The rear left wheel of a rover hangs on this arm, which must carry knocks of 50 N upward and bring the motor's lead to the body; 30 a year, dry use. From the rocker axis (x rearward, z up, y outward from mid-width), the wheel's fork enters from below at (93, 131, -51) with a tenon 14 mm wide, 12 long (y = 127 to 139) and 12 high, held by an M3 screw from above through a cap with a spigot 12 mm thick and 2 long, beside a plug of 5.8 x 4.5 x 13 mm at y = 122.5. At the axis the arm sits on a 10.45 mm shaft with a shoulder at y = 139.4 for a 16 mm washer and M8 nut; inboard it meets a front arm at y = 118, whose dowels, 4 mm thick and 8 proud, and lead hole lie on a 16.5 mm radius at 20, 200 and 315 degrees, and a 3 x 24 mm cross pin at y = 120 and 76.5 degrees.

The arm drops at 45 degrees from the shaft and then runs level to the fork's post. It is an octagonal tube, 26 mm across flats with a 22.4 mm hollow, so the lead runs inside. Where the hollow begins, 50 N at 69 mm gives 3.45 N m on a section modulus of about 860 mm³, or 4 MPa. PLA carries that easily, printed on its inner side so that it bends along the layers.

The wheel's moment, 50 N × 93 mm, passes to the front arm through the dowels at 140 N each. One sits in a round hole, the other in a short radial slot, so small errors in their spacing don't jam the joint. A slot across the inner face takes the cross pin.

The bore is reamed to 10.5 mm. The washer's pocket ends 0.2 mm below the shaft's shoulder, so the nut clamps steel and the plastic can't creep loose. The post has a socket for the tenon and a pocket for the plug.

The part in CadQuery (millimetres):

```python
"""Rocker rear left. The code builds the right arm, with y outward, and mirrors it at the end: on the result, outward is -y."""

import math
import cadquery as cq

WHEEL_PITCH, TRACK_Y = 160, 131
ROCKER_X, ROCKER_Z = 67, 163
BODY_PITCH = 9  # degrees that the rover's body stands nose down
SEAM = 0.2
SLIP = 0.3
M3_CLEAR = 3.4
DOWEL_D = 4
DOWEL_L = 16
CROSS_PIN_D = 3
CROSS_PIN_L = 24
WASHER_8 = (8.4, 16, 1.6)
WHEEL_R = 47
FORK_TOP = 65
TENON_W = 14
TENON_Y = (-4, 4, 8)
TENON_H = 12
TENON_CORNER = 2.6
POST_D = 25.8
POST_H = 27
POST_FLAT = 9.4
LEAD_WAY = 4.6
LEAD_BEND = 6.5
PLUG, PLUG_Y, PLUG_PLAY, PLUG_EXIT = (5.8, 4.5, 13), -8.5, 0.35, 5  # each motor's two-way plug pair stands in its post
BEAM, BEAM_BORE, BEAM_BEND = 26, 22.4, 38
BEAM_Z = WHEEL_R + FORK_TOP + POST_H / 2
ROCKER_HUB_R = 21.5
HUB_CONE, NUT_RECESS_D = 9, 19
REAR_POST = (WHEEL_PITCH - ROCKER_X, BEAM_Z - ROCKER_Z)
REAR_ARM_PATH = [(0, 0), (-REAR_POST[1], REAR_POST[1]), REAR_POST]
HUB_CIRCLE = 16.5
REAR_LEAD_AT = 315
DOWELS_AT = (20, 200)
PIN_AT = 67.5 + BODY_PITCH  # the cross pin's angle, from x toward z
ARM_BORE = 10.5
ARM_END_PLAY = 0.2
SHAFT_SHOULDER = 139.4
SHAFT_PIN_Y = 120


def polar(r, angle, centre=(0, 0)):
    return centre[0] + r * math.cos(math.radians(angle)), centre[1] + r * math.sin(math.radians(angle))


def turned_z(profile, at=(0, 0)):
    """Revolves an (r, z) profile about an upright axis."""
    return cq.Workplane("XZ", origin=(*at, 0)).polyline(profile).close().revolve(360, (0, 0, 0), (0, 1, 0))


def turned_y(profile, at=(0, 0)):
    """Revolves an (r, y) profile about an axis across the rover."""
    return cq.Workplane("XY", origin=(at[0], 0, at[1])).polyline(profile).close().revolve(360, (0, 0, 0), (0, 1, 0))


def seat(d, mouth, floor):
    """The (r, length) profile of a bore with a lead-in at its mouth."""
    lead = math.copysign(0.5, floor - mouth)
    return [(0, mouth), (d / 2 + 0.5, mouth), (d / 2, mouth + lead), (d / 2, floor), (0, floor)]


def route(points, radius):
    return cq.Wire.makePolygon([cq.Vector(*p) for p in points]).fillet(radius)


def beam(points, y, flats=BEAM):
    """Sweeps an octagon along (x, z) points."""
    points = [(x, y, z) for x, z in points]
    way = cq.Vector(*points[1]) - cq.Vector(*points[0])
    corner_r = flats / 2 / math.cos(math.radians(22.5))
    octagon = [polar(corner_r, 22.5 + 45 * i) for i in range(8)]
    return cq.Workplane(cq.Plane(points[0], (0, 1, 0), way)).polyline(octagon).close().sweep(route(points, BEAM_BEND))


def shortened(points, start, end):
    """The same path, less these lengths at its two ends."""
    step = lambda a, b, by: tuple(p + (q - p) * by / math.dist(a, b) for p, q in zip(a, b))
    return [step(points[0], points[1], start), *points[1:-1], step(points[-1], points[-2], end)]


def lead_way(points, d=LEAD_WAY):
    # A round channel for leads
    way = cq.Vector(*points[1]) - cq.Vector(*points[0])
    return cq.Workplane(cq.Plane(points[0], normal=way)).circle(d / 2).sweep(route(points, LEAD_BEND))


def funnel(mouth, throat):
    # Leads a draw wire from a beam's bore into the next channel
    way = cq.Vector(*throat) - cq.Vector(*mouth)
    return cq.Solid.makeCone(BEAM_BORE / 2 - 0.5, LEAD_WAY / 2 - 0.3, way.Length, cq.Vector(*mouth), way)


def tenon(start, play=0):
    """The plan of a fork's tenon from that y outward; its outer corners are cut off, so that the socket prints without support."""
    half, end = TENON_W / 2 + play, TENON_Y[2] + play
    return [(-half, start), (half, start), (half, end - TENON_CORNER), (half - TENON_CORNER, end), (TENON_CORNER - half, end), (-half, end - TENON_CORNER)]


def post_lead(x, z, toward):
    """A motor lead from its plug into the bore of the beam whose post stands at (x, z)."""
    y = TRACK_Y + PLUG_Y
    return [(x, y, z - POST_H / 2 + PLUG[2] - 2), (x, y, z + PLUG_EXIT), (x + toward * 11, y + 0.5, z + PLUG_EXIT), (x + toward * 24, TRACK_Y, z)]


def post_body(x, z):
    # Round, with a narrow flat on its inner side to lie on the printer's bed
    left, right = (polar(POST_D / 2, 270 + s * 40) for s in (-1, 1))
    return (
        cq.Workplane("XY", origin=(x, TRACK_Y, z - POST_H / 2))
        .moveTo(*right)
        .threePointArc((0, POST_D / 2), left)
        .lineTo(-POST_FLAT / 2, -BEAM / 2)
        .lineTo(POST_FLAT / 2, -BEAM / 2)
        .close()
        .extrude(POST_H)
        .faces("<Z")
        .edges()
        .chamfer(0.8)
    )


def post(arm, x, z, toward):
    # Bores a post for the fork's tenon, the motor's plug, the cap and its screw
    foot, top, play = z - POST_H / 2, z + POST_H / 2, SLIP / 2
    plan = cq.Workplane("XY", origin=(x, TRACK_Y, foot))
    wide, deep = (size + 2 * PLUG_PLAY for size in PLUG[:2])
    return (
        arm.cut(plan.polyline(tenon(TENON_Y[0] - play, play)).close().extrude(TENON_H + 0.5))
        .cut(plan.circle(M3_CLEAR / 2).extrude(POST_H))
        .cut(turned_z(seat(12 + SLIP, top, top - 2.4), (x, TRACK_Y)))
        .cut(plan.center(0, PLUG_Y).rect(wide, deep).extrude(PLUG[2] + SLIP))
        .cut(lead_way(post_lead(x, z, toward)))
    )


BEAM_IN, BEAM_OUT = TRACK_Y - BEAM / 2, TRACK_Y + BEAM / 2
REAR_HOLE = polar(HUB_CIRCLE, REAR_LEAD_AT)
REAR_ARM_EXIT = [(30, TRACK_Y, -30), (REAR_HOLE[0], TRACK_Y, REAR_HOLE[1]), (REAR_HOLE[0], BEAM_IN, REAR_HOLE[1])]


def coned_hub(r):
    return turned_y([(0, BEAM_IN), (r - 0.4, BEAM_IN), (r, BEAM_IN + 0.4), (r, BEAM_OUT - HUB_CONE), (r - HUB_CONE, BEAM_OUT), (0, BEAM_OUT)])


def make_rear_arm_right():
    arm = coned_hub(ROCKER_HUB_R).union(beam(REAR_ARM_PATH, TRACK_Y)).union(post_body(*REAR_POST))
    arm = arm.cut(beam(shortened(REAR_ARM_PATH, 34, 14), TRACK_Y, BEAM_BORE))
    arm = post(arm, *REAR_POST, -1)
    arm = arm.cut(lead_way(REAR_ARM_EXIT)).cut(funnel(*shortened(REAR_ARM_EXIT[:2], 7, 7)))
    arm = arm.cut(turned_y(seat(ARM_BORE, BEAM_IN, BEAM_OUT)))
    arm = arm.cut(turned_y(seat(NUT_RECESS_D, BEAM_OUT, SHAFT_SHOULDER + WASHER_8[2])))
    # This pocket centres the washer on the shaft's shoulder, which stands just proud of its floor
    arm = arm.cut(turned_y(seat(WASHER_8[1] + 2 * SEAM, SHAFT_SHOULDER + WASHER_8[2], SHAFT_SHOULDER - ARM_END_PLAY)))
    pin_slot = (  # the shaft's cross pin lies in this slot
        cq.Workplane("XY")
        .box(CROSS_PIN_L + 2 * SLIP, 2 * (SHAFT_PIN_Y + 2 - BEAM_IN), CROSS_PIN_D + 0.1)
        .rotate((0, 0, 0), (0, 1, 0), -PIN_AT)
        .translate((0, BEAM_IN, 0))
    )
    arm = arm.cut(pin_slot)
    # A round hole and a short slot take the front arm's two dowels
    arm = arm.cut(turned_y(seat(DOWEL_D + SEAM, BEAM_IN, BEAM_IN + DOWEL_L / 2 + 1), polar(HUB_CIRCLE, DOWELS_AT[0])))
    dowel_slot = (
        cq.Workplane("XZ", origin=(0, BEAM_IN, 0))
        .center(*polar(HUB_CIRCLE, DOWELS_AT[1]))
        .slot2D(DOWEL_D + SEAM + 2 * 0.4, DOWEL_D + SEAM, DOWELS_AT[1])
        .extrude(-(DOWEL_L / 2 + 1))
    )
    return arm.cut(dowel_slot)


part = make_rear_arm_right()

result = part.mirror("XZ")
```
